A delivery drone's propeller sits on top of its motor and pulls upward, and this part holds it down. The propeller's carbon hub is 24 mm across and 6 mm thick, with a 4 mm centre bore and two 3.2 mm holes 12 mm apart. Below it the motor has matching M3 threads, 5.5 mm deep, and its 4 mm shaft ends 2 mm below the hub's top. The screw heads are 5.5 mm across. Peak thrust is about 25 N and peak torque 0.47 N m, outdoors. We need 240 a year.

Two bare screw heads would press on only about 31 mm² of carbon. A plain disc under them spreads the clamping over some 350 mm², so it is all the part needs to be.

I make it 22 mm across, which leaves 1 mm of the hub showing all round and carries both heads fully: they reach 8.75 mm from the centre, the disc 11 mm. The shaft stops short of the hub's top, so no centre hole is needed.

At 2 mm thick, an M3 × 12 screw still enters the motor by 12 − 2 − 6 = 4 mm without bottoming. The two 3.2 mm holes match the hub's.

The disc is laser-cut from 6061-T6 sheet and tumbled to take off the edges. It has no bends and no second set-up.

The model, in CadQuery:

```python
"""Propeller cap."""

import cadquery as cq

M3_CLEAR = 3.2
PROP_HUB_D = 22
PROP_SCREWS = 12
PROP_CAP_T = 2


result = (
    cq.Workplane("XY")
    .circle(PROP_HUB_D / 2)
    .pushPoints([(-PROP_SCREWS / 2, 0), (PROP_SCREWS / 2, 0)])
    .circle(M3_CLEAR / 2)
    .extrude(PROP_CAP_T)
)
```
